Design the cover through which two depth cameras look out of the robot's front. The cameras hang from the deck on their own brackets.

Datum: floor, under the middle of the drive axle; front is -y, z up.

- Camera faces: 80 x 20 mm with round ends, centred 3 mm behind (±132, -222, 269), turned 33 degrees outward and 8 up. Their optics span 64 x 11 mm.
- Deck: underside z 289, front edge y -256, countersunk M3 holes at (±52, -236).
- The waist cover below leaves an opening up to z 289. Its lower edge is at z 279 for x within ±74, slants down to about z 252 at x ±96, and runs back to y -156. There the ends slant up to y -130 at the deck.
- The waist's front face, to be continued: y -260 at z 282, y -257 at z 289, both at x 0. In plan, at z 282, it is an arc of radius 414 about (0, 154) as far as x ±114, then one of radius 169 about (±67.4, -81.5); at z 289 both radii are 3 mm less. Below z 282 it leans out by 3 mm in 80.

The part goes on from the front, after the deck. It encloses power electronics: V-0. Yearly need: 2,000.

Both cameras look obliquely out of a curved front, so the cover needs a recess for each. In V0 PC-ABS one moulding makes the whole band, with a slide for each recess.

The floor of a recess lies square to its camera and is 2.5 mm thick, which leaves 0.5 mm to the camera's face. Its window is 76 x 17 mm, clear of the 64 x 11 mm of optics. The window runs straight ahead rather than square to the face, so that a slide can draw out of it. A bead frames it, about 3.2 mm wide above and below, 2.5 at the outer end and 3.9 at the inner.

Between the recesses the band is only 9.5 mm high, with two shallow steps in its top edge. A gap of 0.5 mm is left to the waist cover all round.

Four lugs, 16 mm wide and 4.4 thick, lie under the deck and hold M3 inserts: two under its holes at (±52, -236), and one near each end of the band, at (±202, -144). The screws come from above, and none shows in the front. The deck's designer is asked for two more countersunk M3 holes, over the end lugs.

The front lugs alone wouldn't hold the band's ends, which lie 170 mm further out. Beside each front lug the band is only 9.5 mm high and 1.2 to 4.2 thick, with a section modulus of about 14 mm3. Without the end lugs, a pull of 5 N at an end would bend it there with 780 N mm, which gives 56 MPa, about the yield stress of PC-ABS; a push would lay the recess on its camera after 0.5 mm. The end lugs run sideways to the band's wall, behind the recesses and clear of them.

CAD program (build123d, mm):

```python
"""Camera ledge."""

from collections import namedtuple
from math import acos, atan2, cos, dist, radians, sin, sqrt, tan
from build123d import *

WALL = 3
DRAFT = tan(radians(1))
SEAM = 0.5
INSERT = (4, 4)
BASE = (262.5, 520, (276, 430, 185), (274, 295, 170))
WAIST_Z = 202
WAIST_ROWS = [(WAIST_Z, 13), (282, 16), (289, 19)]
LEDGE_FRONT = [(-270, 240), (-106, 240), (-74, 279, 14), (74, 279, 14), (106, 240), (270, 240), (270, 310), (-270, 310)]
LEDGE_SIDE = [(-290, 251), (-156, 254, 8), (-114, 310), (-290, 310)]
POD, POD_YAW, POD_PITCH, POD_WINDOW = (132, -222, 269), 33, 8, (76, 17)
POD_MOUTH = [(88, 257, 11), (196, 257, 12), (206, 281.5, 5), (80, 281.5, 5)]
POD_BEAD, LEDGE_STEPS, LEDGE_STEP_W = (3.2, 1.6), [(284, 17.7), (286.5, 18.7)], 150  # the bead's width and height; height and inset of each step between the pods
LEDGE_ROOM = [(245, 17.2), (272, 18.2), (276.5, 20.1), (290, 20.25)]
OVER_POD_X, OVER_POD_ROOM = (72, 213), [LEDGE_ROOM[2], (290, 19.95)]  # over a pod the wall's draft is the other way round
DECK_Z = 289
SIDE, FRONT = Plane.YZ, Plane.XZ
UP = (0, 0, 1)


def oval(plan, inset=0):
    """A plan of tangent arcs."""
    half_width, side_r, front, rear = plan
    ends = []
    for s, (length, end_r, corner_r) in ((1, rear), (-1, front)):
        if side_r:
            x, y = meet((0, length - end_r), end_r - corner_r, (half_width - side_r, 0), side_r - corner_r, 1)
        else:
            x, y = half_width - corner_r, length - end_r + sqrt((end_r - corner_r) ** 2 - (half_width - corner_r) ** 2)
        first, last = atan2(y, x - half_width + side_r) if side_r else 0, atan2(y - length + end_r, x)
        corner = [Vector(x + cos(t) * (corner_r - inset), y + sin(t) * (corner_r - inset)) for t in (first, (first + last) / 2, last)]
        ends.append([p * s for p in (*corner, Vector(0, length - inset), *(Vector(-p.X, p.Y) for p in corner[::-1]))])
    edges = []
    for s, before, end in ((1, ends[1], ends[0]), (-1, ends[0], ends[1])):
        edges.append(Edge.make_three_point_arc(before[-1], (s * (half_width - inset), 0), end[0]) if side_r else Edge.make_line(before[-1], end[0]))
        edges += [Edge.make_three_point_arc(*end[k:k + 3]) for k in (0, 2, 4)]
    return Wire(edges)


def meet(a, ra, b, rb, hand):
    """The point ra from a and rb from b, right of the line from a to b (hand 1) or left of it (-1)."""
    span = dist(a, b)
    turn = atan2(b[1] - a[1], b[0] - a[0]) - hand * acos((ra ** 2 + span ** 2 - rb ** 2) / (2 * ra * span))
    return a[0] + ra * cos(turn), a[1] + ra * sin(turn)


def rounded(corners, inset=0):
    """A closed outline through corners (u, v) or (u, v, radius), moved inward by inset."""
    points = [Vector(c[0], c[1]) for c in corners]
    hand = 1 if sum(p.cross(q).Z for p, q in zip(points, points[1:] + points[:1])) > 0 else -1
    bends = []
    for k, p in enumerate(points):
        come, go = (p - points[k - 1]).normalized(), (points[(k + 1) % len(points)] - p).normalized()
        turn = atan2(come.cross(go).Z, come.dot(go))
        inward = Vector(-come.Y - go.Y, come.X + go.X).normalized() * hand
        p, convex = p + inward * (inset / cos(turn / 2)), 1 if turn * hand > 0 else -1
        r = max(corners[k][2] - inset * convex, 0.5) if len(corners[k]) > 2 else 0
        bends.append((p - come * r * abs(tan(turn / 2)), p + inward * (convex * r * (1 / cos(turn / 2) - 1)), p + go * r * abs(tan(turn / 2)), r))
    edges = []
    for (start, middle, end, r), following in zip(bends, bends[1:] + bends[:1]):
        edges += [Edge.make_three_point_arc(start, middle, end)] if r else []
        edges += [Edge.make_line(end, following[0])] if (end - following[0]).length > 1e-6 else []
    return Wire(edges)


def rectangle(u0, u1, v0, v1, r=0):
    return [(u, v, r) if r else (u, v) for u, v in ((u0, v0), (u1, v0), (u1, v1), (u0, v1))]


def centred(size, r=0, at=(0, 0)):
    return rectangle(at[0] - size[0] / 2, at[0] + size[0] / 2, at[1] - size[1] / 2, at[1] + size[1] / 2, r)


def oblong(size, at=(0, 0)):
    return centred(size, min(size) / 2, at)


def both(points):
    """Each point, and its twin on the left."""
    return [(s * p[0], *p[1:]) for p in points for s in (1, -1)]


def section(outline, inset=0):
    return oval(outline, inset) if isinstance(outline, tuple) else rounded(outline, inset)


def body(outline, rows, plane=Plane.XY, depth=0):
    """A solid through rows (height over the plane, inset) of a plan or of corners; depth moves every wall inward."""
    return Solid.make_loft([plane.offset(h).location * section(outline, inset + depth) for h, inset in rows], ruled=True)


def prism(outline, start, end, plane=Plane.XY, inset=0):
    return Solid.extrude(plane.offset(start).location * Face(section(outline, inset)), plane.z_dir * (end - start))


def drafted(outline, root, tip, plane=Plane.XY, inset=0, draft=DRAFT):
    """A rib or boss that has its size at the tip and grows toward its root."""
    return body(outline, [(root, inset - abs(tip - root) * draft), (tip, inset)], plane)


def under(rows, depth, below=10):
    """Rows of the room in a cover that is shut above and open below."""
    (z0, i0), (z1, i1), (z2, i2) = rows[0], rows[-2], rows[-1]
    lean = (rows[1][1] - i0) / (rows[1][0] - z0)
    return [(z0 - below, i0 - below * lean + depth), *((z, i + depth) for z, i in rows[1:-2]), (z1 - depth * 0.4, i1 + depth), (z2 - depth, i2 + depth * 0.4)]


def beyond(point, normal, size=3000):
    """All that lies on the normal's side of a point."""
    return prism(centred((size, size)), 0, size / 2, Plane(point, z_dir=normal))


def flipped(shape):
    return shape.mirror(Plane.YZ)


def seat(point, way=UP, x_dir=None):
    """The place of a part whose z axis points that way."""
    return Plane(point, x_dir=x_dir, z_dir=way).location


def seats(points, z, way=UP):
    return [seat((x, y, z), way) for x, y in points]


Bore = namedtuple("Bore", "at d depth tap sink blind")
PITCH = {2: 0.4, 3: 0.5, 4: 0.7, 5: 0.8, 6: 1, 8: 1.25, 10: 1.5}


def bores(places, d, depth, skip=0, tap=False, sink=0, blind=False):
    """Drilled holes whose mouths lie skip below the places."""
    return [Bore(at * Pos(0, 0, -skip), d, depth, tap, sink, blind) for at in places]


def cutters(holes):
    solids = []
    for hole in holes:
        core = hole.d - PITCH[hole.d] if hole.tap else hole.d
        floor = hole.depth + (3 * PITCH[hole.d] if hole.tap else 0)
        profile = [(0, 0.6), (hole.sink / 2 + 0.6, 0.6), (hole.d / 2, (hole.d - hole.sink) / 2)] if hole.sink else [(0, 0.6), (hole.d / 2, 0.6)]
        if hole.blind:
            profile += [(hole.d / 2, -hole.depth)] + [(core / 2, -hole.depth), (core / 2, -floor)] * hole.tap + [(0, -floor - 0.3 * core)]
        else:
            profile += [(hole.d / 2, -hole.depth - 0.6), (0, -hole.depth - 0.6)]
        solids.append(hole.at * Solid.revolve(Face(Wire.make_polygon([(r, 0, z) for r, z in profile])), 360, Axis.Z))
    return solids


def cut(*tools):
    add([solid for tool in tools for solid in (tool if isinstance(tool, list) else [tool])], mode=Mode.SUBTRACT)


def keep(tool):
    add(tool, mode=Mode.INTERSECT)


def spot(at):
    return at.position.X, at.position.Y


def insert_holes(places, skip=WALL, depth=INSERT[1] + 1):
    return bores(places, INSERT[0], depth, skip)


POD_WAY = (sin(radians(POD_YAW)), -cos(radians(POD_YAW)), tan(radians(POD_PITCH)))
POD_FACE = seat(POD, POD_WAY, (cos(radians(POD_YAW)), sin(radians(POD_YAW)), 0))
LEDGE_LUGS = seats(both([(52, -236)]), DECK_Z)
LEDGE_END_LUG = (202, -144)  # holds an end of the band
LEDGE_HOLES = insert_holes(LEDGE_LUGS + seats(both([LEDGE_END_LUG]), DECK_Z), 0, 4.5)


def waist_body(depth=0):
    return body(BASE, under(WAIST_ROWS, depth) if depth else WAIST_ROWS)


def ledge_region(inset=0):
    return prism(LEDGE_FRONT, 0, 300, FRONT, inset) & prism(LEDGE_SIDE, -300, 300, SIDE, inset)


def pod(depth=0):
    """The scoop in which a depth camera looks out."""
    return body(POD_MOUTH, [(262, -1), (150, 5)], FRONT, -depth) - beyond((POD_FACE * Pos(0, 0, -depth)).position, -Plane(POD_FACE).z_dir)


def ledge_body(depth=0):
    return waist_body(depth) - pod(depth) - flipped(pod(depth))


def over_pod():
    return prism(rectangle(*OVER_POD_X, -300, 0), OVER_POD_ROOM[0][0] + 0.1, 400) - beyond((POD_FACE * Pos(0, 0, -2.46)).position, -Plane(POD_FACE).z_dir)


def pod_window():
    return Solid.extrude(Pos(0, -POD_BEAD[1], 0) * POD_FACE * Pos(0, 0, 1) * Face(rounded(oblong(POD_WINDOW))), (0, 7 + POD_BEAD[1], 0))


def pod_bead():
    return Solid.extrude(Pos(0, 1, 0) * POD_FACE * Face(rounded(oblong(POD_WINDOW), -POD_BEAD[0])), (0, -1 - POD_BEAD[1], 0))


drilled = True

with BuildPart() as ledge:
    add(ledge_body())
    cut(body(BASE, LEDGE_ROOM) - pod(2.5) - flipped(pod(2.5)))
    eased = (body(BASE, OVER_POD_ROOM) & over_pod()) - pod(2.5)
    cut(eased, flipped(eased))
    keep(ledge_region(SEAM))
    add([pod_bead(), flipped(pod_bead())])
    cut(pod_window(), flipped(pod_window()))
    for z, inset in LEDGE_STEPS:
        cut(prism(centred((LEDGE_STEP_W, 100), at=(0, -250)), z, DECK_Z + 1) - prism(BASE, z - 1, DECK_Z + 2, inset=inset))
    add([drafted(rectangle(x - 8, x + 8, y - 30, y + 7, 3), DECK_Z, DECK_Z - 4.4) & prism(BASE, 280, 300, inset=19.5) for x, y in map(spot, LEDGE_LUGS)])
    end_lugs = [centred((37, 16), 3, at) for at in both([(LEDGE_END_LUG[0] + 11.5, LEDGE_END_LUG[1])])]  # they run sideways to the wall, behind the recesses
    add([drafted(lug, DECK_Z, DECK_Z - 4.4) & prism(BASE, 280, 300, inset=19.5) for lug in end_lugs])
    if drilled:
        cut(cutters(LEDGE_HOLES))

result = ledge.part
```
